Bystanders must see from all sides that our rover is live. A glowing ring round the top of its mast shows it. The ring comes in two halves; design one piece that serves as both, turned over.

Datum is the ring's centre, with 0 degrees toward the mast.
- The mast passes on that side, so the ring stays open for 35 degrees either way.
- Arms of the mast's head end at a radius of 121.7 mm. On each side, a 3.5 mm screw comes outward through an arm at 50 and at 135 degrees, at the ring's mid height.
- Each half holds a self-adhesive LED strip, 12 mm wide and 2 thick, fed by a 2.5 mm lead from the mast's side.

It carries only its own weight, in wind, sun and dust, and sits high up, so it must be light. That makes two halves a year.

The housing itself is the lamp's diffuser. White PA12 with a 1.5 mm wall lets light through, and a hollow section keeps the mass at the mast's top low. Printed from powder, the curved hollow needs no mould.

The section runs from a radius of 122 mm, just outside the arms, to 150, and is 73 mm high. Its outer face bulges by 5 mm. The LED strip sticks to the inner wall and shines outward across the hollow.

Each half runs from 35 to 180 degrees. The end at the mast is closed by a wall with an 8 mm hole for the lead. The other end is open and meets the second half there. Loose powder leaves through it after printing, and the strip goes in the same way.

Two bosses, 9 mm in diameter, stand inside the inner wall at 50 and 135 degrees and give the screws their grip. They lie at mid height, so the piece fits either way up.

The model, in build123d:

```python
"""Light ring."""

import math
from functools import cache
from build123d import *

UP = (Align.CENTER, Align.CENTER, Align.MIN)
CUT = Mode.SUBTRACT
PILOT = {2.9: 2.3, 3.5: 2.8, 4.8: 3.8}  # holes for thread-forming screws


def sin(angle):
    return math.sin(math.radians(angle))


def cos(angle):
    return math.cos(math.radians(angle))


def rod(points, way, d, length, mode=Mode.ADD):
    with Locations(*[Plane(p, z_dir=way) for p in points]):
        Cylinder(d / 2, length, align=UP, mode=mode)


def drill(points, way, d, depth):
    rod(points, way, d, depth, CUT)


RING_R, RING_INNER, RING_H, RING_BULGE, RING_WALL, RING_GAP = 150, 122, 73, 5, 1.5, 35
RING_ARMS = (50, 135)


@cache
def make_light_ring():
    """Half of the ring, hollow, with a seam round its middle."""
    with BuildSketch(Plane.XZ.rotated((0, 0, RING_GAP))) as section:
        for inset, mode in ((0, Mode.ADD), (RING_WALL, CUT)):
            h, r = RING_H / 2 - inset, RING_R - inset
            with BuildLine():
                ThreePointArc((r - RING_BULGE, -h), (r, 0), (r - RING_BULGE, h))
                Polyline((r - RING_BULGE, h), (RING_INNER + inset, h), (RING_INNER + inset, -h), (r - RING_BULGE, -h))
            make_face(mode=mode)
        with Locations((RING_R, 0)):
            Rectangle(0.8, 0.8, mode=CUT)
    with BuildPart() as p:
        revolve(section.sketch, Axis.Z, 180 - RING_GAP - 0.05)
        add(Solid.extrude(Face(section.sketch.face().outer_wire()), (-RING_WALL * sin(RING_GAP), RING_WALL * cos(RING_GAP), 0)))
        drill([((RING_INNER + 13) * cos(RING_GAP), (RING_INNER + 13) * sin(RING_GAP), 0)], (-sin(RING_GAP), cos(RING_GAP), 0), 8, 3)
        for angle in RING_ARMS:
            way, at = (cos(angle), sin(angle), 0), ((RING_INNER + 0.5) * cos(angle), (RING_INNER + 0.5) * sin(angle), 0)
            rod([at], way, 9, 10)
            drill([((RING_INNER - 1) * way[0], (RING_INNER - 1) * way[1], 0)], way, PILOT[3.5], 12)
    return p.part


result = make_light_ring()
```
